Chamber and mount of a robot gripper; 800 a year. Measured forward (y) from the rear face's middle, z up, a 40 mm piston works from y 16 to 60.4 at up to 6 bar. A 40.95 mm cover fills y 61 to 78, where a 50 × 70 mm head is pulled on by four M5 × 75 screws at 38 × 40 mm, entering it 8 mm, with a 4 mm dowel at x 19, z −29. G1/8 hoses join either flank at y 9: z 8 feeds the front chamber, z −8 the rear. A 4 mm ball plug in the top face and an M8 × 8 set screw in the front face shut the air drillings. A 42 mm saddle, 2.5 mm deep, centred at y 46, mounts above or below on M6 screws at 35 × 25 mm. On the left flank, an M3 screw at y 55, z 10.5 holds a sensor case whose 9.8 mm wide trough, at z −6.5, enters 1.7 mm and reaches back to y 31.75 at its rearmost setting; a 0.91 mm flag, z −12.8 to 2.5, must slide beneath it, back to y 37.75.

Everything meets at this part, so I mill it from 6061 flat bar, 50 × 70 × 78 mm, and anodise it. The bore is blind with a 15 mm floor, which saves a rear cover and gives the ports solid metal. 5 mm cross passages join the flanks. A 4 mm drilling feeds the rear chamber; a 3.3 mm riser and a 6.8 mm gallery above the bore feed the front one.

The gallery opens through a scallop at y 59. From there on the bore is 41 mm wide, so the piston seal enters without touching the scallop's edge.

The screw heads sink 11 mm, which leaves 8 mm of an M5 × 75 for the head. On the left flank a T-slot, 1.1 mm high under its lips, guides the flag. It leaves 1.5 mm of wall at the 41 mm bore: 0.6 × 20.5 / 1.5 = 8 N/mm² at 6 bar.

The part in CadQuery (millimetres):

```python
"""Cylinder body."""

import math
import cadquery as cq

WIDTH, HEIGHT = 50, 70
LEAD = 0.3  # lead-in at hole mouths
BODY_L = 78
BORE, BORE_FLOOR, BORE_LEAD = 40, 15, 1  # blind bore with a 30 degree lead-in
COVER_BORE = 41  # wider from the scallop on, so that the piston seal goes in without touching its edges
RECESS_Y, RECESS_L, RECESS_DEEP = 46, 42, 2.5  # mounting recess
MOUNT_GRID = (35, 25)
TIE_GRID = (38, 40)
TIE_HOLE = 5.5
TIE_SINK = 10
TIE_SINK_DEEP = 11
PORT_Y, PORT_Z = 9, 8
G18 = 9.728
CROSS_D = 5  # each pair of ports is one passage from flank to flank
RISER_Y, RISER_D = 10, 3.3  # plugged on top
GALLERY_Z, GALLERY_D = 26.5, 6.8  # takes air from the riser to the front chamber
FEED_D = 4  # takes air from the lower ports to the rear chamber
SCALLOP_D, SCALLOP_W, SCALLOP_Y, SCALLOP_Z = 20, 3, 59, 15  # opens the gallery into the bore
SLOT_Y, SLOT_DEEP, SLOT_W, SLOT_R = 31.5, 3, 10.1, 1.6  # the cassette's trough slides in it
GUIDE_Y, GUIDE_W, GUIDE_LOW, GUIDE_HIGH, GUIDE_R = 30, 1.1, -13.3, 3, 7  # T-slot on its floor, in which the flag runs
CLOCK_PIN = (19, -29)  # x, z of the dowel between body and head
MOUNT_HOLE = ((6, 12.5), (5, 14))  # runs out into the tie screw's hole: full thread for screws that enter up to 9.5
PORT_HOLE = ((G18, 8), (8.8, 10.5))
RISER_SEAT = (4, 4.5)
GALLERY_THREAD = (8, 10.5)
CLOCK_HOLE = (4, 5.5)
CASSETTE_HOLE = ((3, 5.3), (2.5, 6.1))
CASE_Y = 55
CASE_SCREW = (0, 10.5)
TROUGH_Y = -6.5


def grid(across, along, centre=(0, 0)):
    """The four corners of a rectangle of holes."""
    return [(centre[0] + i * across / 2, centre[1] + j * along / 2) for i, j in ((-1, -1), (1, -1), (1, 1), (-1, 1))]


def turned(*outline):
    """A solid of revolution about z through (radius, z) corners."""
    return cq.Workplane("XZ").polyline(outline).close().revolve(360, (0, 0, 0), (0, 1, 0)).val()


def hole(*steps, lead=LEAD, point=0):
    """The room of a stepped hole with a chamfered mouth at z = 0, reaching down -z; point: the depth of a drill's cone."""
    mouth = steps[0][0] / 2
    outline, top = [(0, 0), (mouth + lead, 0)], lead
    for d, depth in steps:
        outline += [(d / 2, -top), (d / 2, -depth)]
        top = depth
    outline = list(dict.fromkeys(outline))
    return turned(*outline, (0, -top - point))


def bore(part, tool, outward, *mouths):
    """Cuts the room of a hole at each mouth, in a face that looks the outward way."""
    for mouth in mouths:
        part = part.cut(tool.moved(cq.Plane(origin=mouth, normal=outward).location))
    return part


body = cq.Workplane("XY").box(WIDTH, BODY_L, HEIGHT, centered=(True, False, True))
# Mounting recesses with four M6 threads each
for side in (1, -1):
    body = body.cut(cq.Workplane("XY").box(WIDTH, RECESS_L, 2 * RECESS_DEEP).translate((0, RECESS_Y, side * HEIGHT / 2)))
    floor = side * (HEIGHT / 2 - RECESS_DEEP)
    body = bore(body, hole(*MOUNT_HOLE), (0, 0, side), *[(x, y, floor) for x, y in grid(*MOUNT_GRID, (0, RECESS_Y))])
# Bore and tie screws
slope, seat, step, depth = math.tan(math.radians(30)), COVER_BORE / 2, BODY_L - SCALLOP_Y, BODY_L - BORE_FLOOR
room = turned((0, 0), (seat + BORE_LEAD * slope, 0), (seat, -BORE_LEAD), (seat, -step),
              (BORE / 2, -step - (seat - BORE / 2) / slope), (BORE / 2, -depth), (0, -depth))
body = bore(body, room, (0, 1, 0), (0, BODY_L, 0))
body = bore(body, hole((TIE_SINK, TIE_SINK_DEEP), (TIE_HOLE, BODY_L), lead=0), (0, -1, 0),
            *[(x, 0, z) for x, z in grid(*TIE_GRID)])
body = bore(body, hole(CLOCK_HOLE), (0, 1, 0), (CLOCK_PIN[0], BODY_L, CLOCK_PIN[1]))
# G1/8 ports on both flanks: the upper pair closes, the lower pair opens
for side in (1, -1):
    body = bore(body, hole(*PORT_HOLE, (CROSS_D, WIDTH / 2)), (side, 0, 0),
                *[(side * WIDTH / 2, PORT_Y, z) for z in (PORT_Z, -PORT_Z)])
body = bore(body, hole((FEED_D, BORE_FLOOR - PORT_Y), lead=0), (0, 1, 0), (0, BORE_FLOOR, -PORT_Z))
body = bore(body, hole(RISER_SEAT, (RISER_D, HEIGHT / 2 - PORT_Z)), (0, 0, 1), (0, RISER_Y, HEIGHT / 2))
body = bore(body, hole(GALLERY_THREAD, (GALLERY_D, BODY_L - RISER_Y), point=1.3), (0, 1, 0), (0, BODY_L, GALLERY_Z))
body = bore(body, hole((SCALLOP_D, SCALLOP_W), lead=0), (0, 1, 0), (0, SCALLOP_Y + SCALLOP_W, SCALLOP_Z))
# Slot for the cassette's trough, the flag's guide under its two lips, and the cassette's thread
slot = (
    cq.Workplane("XY")
    .box(SLOT_DEEP, BODY_L, SLOT_W, centered=(False, False, True))
    .edges("|X")
    .fillet(SLOT_R)
    .translate((-WIDTH / 2, SLOT_Y, TROUGH_Y))
)
guide = (
    cq.Workplane("XY")
    .box(GUIDE_W, BODY_L, GUIDE_HIGH - GUIDE_LOW, centered=False)
    .edges("|X")
    .fillet(GUIDE_R)
    .translate((SLOT_DEEP - WIDTH / 2 - GUIDE_W, GUIDE_Y, GUIDE_LOW))
)
body = body.cut(slot).cut(guide)
body = bore(body, hole(*CASSETTE_HOLE), (-1, 0, 0), (-WIDTH / 2, CASE_Y + CASE_SCREW[0], CASE_SCREW[1]))

result = body
```
